Each of the two hooks that lock a centrifuge's lid swings on a post, which holds it at the right distance in front of a steel plate. Design the post.

- Measure forward from the plate's front face, along the post's axis.
- The plate is 3 mm thick, with a 5.5 mm hole on the axis. It is reached from behind.
- The hook is zinc-plated mild steel, 4 mm thick, with an 8 mm bore. Its rear face must run at 12.5 mm. It swings 20° each time the lid locks or opens, without oil, and must come off from the front.
- A tug on the lid can pull the hook with 279 N, square to the post.
- From 3.5 mm forward, a turning eccentric comes within 11.5 mm of the axis.
- Indoor use, 2 to 40 °C.
- Two per machine, 4,000 a year.

C360 brass can run dry against mild steel in so short and slow a swing, and turns quickly, so the post comes complete off a lathe.

A collar 12.5 mm long sets the hook's distance. It is 19 mm across, which leaves 2 mm to the eccentric at its closest. The width also resists tipping: 279 N at the hook's middle asks the screw for only 279 x 14.5 / 9.5 = 426 N.

The journal measures 7.92 mm, for 0.08 mm of play in the hook. It bends at 279 x 2 / 48.8 = 11 MPa at the collar.

A groove 6 mm across and 0.75 wide takes a snap-on clip and leaves the hook 0.2 mm of end play. With the clip off, the hook slides forward over a 0.5 mm chamfer.

An M5 screw from behind holds the post. Its thread is 9 mm deep and the drilling ends at 11.5, inside the collar, so the journal stays solid.

The part in build123d (millimetres):

```python
"""Hook post."""

from build123d import *

HOOK_Z = 12.5
HOOK_T = 4
POST_D = 8
POST_COLLAR, POST_JOURNAL, POST_L, POST_THREAD_L = 19, POST_D - 0.08, 19.5, 9
CLIP_Z, CLIP_GROOVE = HOOK_Z + HOOK_T + 0.2, (6, 0.75)
UP = (Align.CENTER, Align.CENTER, Align.MIN)
CUT = Mode.SUBTRACT

with BuildPart() as post:
    Cylinder(POST_COLLAR / 2, HOOK_Z, align=UP)
    Cylinder(POST_JOURNAL / 2, POST_L, align=UP)
    chamfer(post.edges().group_by(Axis.Z)[-1], 0.5)
    with BuildSketch(Plane.XY.offset(CLIP_Z)):
        Circle(POST_D)
        Circle(CLIP_GROOVE[0] / 2, mode=CUT)
    extrude(amount=CLIP_GROOVE[1], mode=CUT)
    Cylinder(2.5, POST_THREAD_L, align=UP, mode=CUT)
    Cylinder(2.1, POST_THREAD_L + 2.5, align=UP, mode=CUT)

result = post.part
```
